When a gate valve shuts, two plates and the ball carriage between them slide down together. This part lands on the body's floor and holds the plates while the carriage goes on 9 mm and spreads them. Heights are measured down from the plates' centre.
- It meets the flat floor at 93 mm.
- It is carried on the counter plate's flat inner face, which has two 3.2 mm holes, 55 mm either side of centre at 68.5 mm. That plate ends at 91 mm.
- After landing, the counter plate moves 0.9 mm sideways, away from the carriage. The landing point should not be forced to scrape along the floor.
- The carriage's lower edge comes down to 62.5 mm, and its side rails begin 73 mm from centre.
- Load: 700 N in normal closing, about 3 kN if the mechanism jams under a full pull on the crank.
- It works dry in ultra-high vacuum, is baked at 250 °C and lands 50,000 times between services.
- We build 600 valves a year, with one in each.

Stiff downward and soft sideways: a thin plate on edge gives both. I cut it flat by laser from 1.5 mm spring-hard 301, and tumbling rounds the tip.

It is fixed only at its ends, by two M3 screws 110 mm apart, with the tip midway between them. As the counter plate moves off by 0.9 mm, the middle can bend and leave the tip standing where it landed.

Downward, the plate is a beam 26.5 mm deep beside the tip. At 3 kN the stress there is 1,500 N × 51 mm/(1.5 × 26.5²/6) = 436 MPa. Annealed stainless steel would yield at that; hard strip does not.

The tip is 8 mm wide with 1 mm corner radii and reaches 2 mm below the counter plate, so only the tip touches the floor. The top edge lies at 63.5 mm, 1 mm under the carriage's lowest position. The ends stop 60 mm from centre, 13 mm short of the rails.

CAD program (FreeCAD, mm):

```python
"""Spring stop. Its tip lands on the bottom strip, and holds the plates while the carriage goes on."""

import FreeCAD as App
import Part
from FreeCAD import Vector

FLANGE_D = 202.5
AXIS = FLANGE_D / 2
BOTTOM = AXIS - 99
STRIP_T = 6
SKIRT_H = 91
STOP_T, STOP_SCREWS, STOP_TIP = 1.5, [(-55, -68.5), (55, -68.5)], AXIS - BOTTOM - STRIP_T

x, y = STOP_SCREWS[1]
half = [(4, -STOP_TIP), (4, 1 - SKIRT_H), (x + 5, y - 7), (x + 5, y + 5)]
points = [Vector(u, v, 0) for u, v in half + [(-u, v) for u, v in half[::-1]]]
plan = Part.Face(Part.makePolygon(points + points[:1]))
stop = plan.extrude(Vector(0, 0, STOP_T))
stop = stop.makeFillet(1, [e for e in stop.Edges if e.BoundBox.ZLength > STOP_T / 2])
for u, v in STOP_SCREWS:
    stop = stop.cut(Part.makeCylinder(3.2 / 2, STOP_T, Vector(u, v, 0)))

result = stop
Part.show(result)
```
